Design the upper skin of the right centre panel of a drone's wing. From the centreline and the straight trailing edge, the NACA 2415 section has a 520 mm chord at the middle and 417 mm at 774 mm out, where a boom fairing begins. The skin meets its left-hand partner over a 6 mm rib at the centreline and the lower skin at the trailing edge; a separate strip or fairing closes the nose. M6 screws with heads up to 10.5 mm must be fitted from above at 100 mm out, 86 and 408 mm forward, and at 567 mm out, 210 mm forward. Air load at 3.8 g averages 1.2 kPa, and a bonded foam lining backs the skin against buckling. It lives outdoors; 60 a year.

The section tapers evenly and the skin bends only round the chord, so a flat sheet can make it. I use 0.8 mm plywood, laser-cut and bent over a form. That needs no mould, glues well to wooden ribs and foam, and takes paint against the weather. With the lining behind it, 0.8 mm doesn't have to resist buckling alone.

The sheet can't go right round the nose, whose radius is only 13 mm at the middle and 10 at the boom. I start it about 1.4 % of the chord behind the leading edge. There the radius has opened to some 40 and 32 mm, and the nose strip or fairing laps over the edge.

Three 13 mm holes let screw heads and key through, and plain rubber plugs can close them. At the centreline the edge stops half a 0.1 mm glue line short, so the two skins butt together over their rib.

The part in CadQuery (millimetres):

```python
"""Right inner upper skin. From the middle to a boom; the wing posts and the root plug pass through the lower one."""

import math
import cadquery as cq

BOND = 0.1  # glue line
SEAM = 0.5  # gap between panels that come apart
ROOT_CHORD, TIP_CHORD, TIP_X = 520, 200, 2400
TAPER = (ROOT_CHORD - TIP_CHORD) / TIP_X  # chord lost a millimetre of span
THICK, CAMBER = 0.15, 0.02  # NACA 2415
SKIN = 0.8
TAIL = BOND / 2  # half the gap between the skins at the trailing edge
SKIN_FROM = 0.12
BOOM_X, NACELLE_W = 800, 52
CENTRE_END, OUTER_ROOT = BOOM_X - NACELLE_W / 2 - SEAM, BOOM_X + NACELLE_W / 2 + SEAM  # panel breaks
SPAR_Y = 210
JOINER_BOLT = 260
MOUNT_X = 100
MOUNT_BOLTS = (86, 408)


def chord(x):
    return ROOT_CHORD - TAPER * x


def contour(x, s):
    """The outer surface: s runs from 0 at the nose to 1 at the trailing edge."""
    u, c = s * s, chord(x)
    half = 5 * THICK * (0.2969 * s - 0.126 * u - 0.3516 * u**2 + 0.2843 * u**3 - 0.1036 * u**4)
    mean = CAMBER * (u * (0.8 - u) / 0.16 if u < 0.4 else (0.2 + 0.8 * u - u * u) / 0.36)
    return c * (1 - u), c * mean + c * half + (SKIN + TAIL) * u


def under(x, s, depth):
    """The point (y, z) that lies so deep under the surface, in the same section."""
    (y, z), (y0, z0), (y1, z1) = (contour(x, s + ds) for ds in (0, -1e-4, 1e-4))
    run = math.hypot(y1 - y0, z1 - z0)
    ny, nz = (z0 - z1) / run, (y1 - y0) / run
    sweep = sum((a - b) * n for a, b, n in zip(contour(x + 1, s), (y, z), (ny, nz)))
    return y + ny * depth * math.hypot(1, sweep), z + nz * depth * math.hypot(1, sweep)


def station(x, y):
    """The s at which the surface passes y."""
    low, high = 0, 1
    for _ in range(30):
        s = (low + high) / 2
        low, high = (s, high) if contour(x, s)[0] > y else (low, s)
    return s


def height(x, y):
    return contour(x, station(x, y))[1]


def on_skin(x, y):
    """A place on the skin, with z pointing out of it."""
    a, b, c = (cq.Vector(u, v, height(u, v)) for u, v in ((x, y), (x + 0.1, y), (x, y + 0.1)))
    return cq.Plane(origin=a, xDir=b - a, normal=(b - a).cross(c - a))


def skin_band(x):
    """The section of the plywood, from behind the nose to the trailing edge."""
    steps = [k / 20 for k in range(21)]
    outer, inner = ([under(x, SKIN_FROM + (1 - SKIN_FROM) * k, depth) for k in steps] for depth in (0, SKIN))
    return (
        cq.Workplane("YZ", origin=(x, 0, 0))
        .spline(outer, parameters=steps)
        .lineTo(*inner[-1])
        .spline(inner[::-1], parameters=steps)
        .close()
        .val()
    )


INNER_BOLT = OUTER_ROOT - JOINER_BOLT
BOLT_ACCESS_D = 13
INNER_SPAN = (BOND / 2, CENTRE_END)

result = cq.Workplane(obj=cq.Solid.makeLoft([skin_band(x) for x in INNER_SPAN], True))

bolts = [(MOUNT_X, y) for y in MOUNT_BOLTS]
for x, y in (*bolts, (INNER_BOLT, SPAR_Y)):
    result = result.cut(cq.Workplane(on_skin(x, y)).circle(BOLT_ACCESS_D / 2).extrude(6, both=True))
```
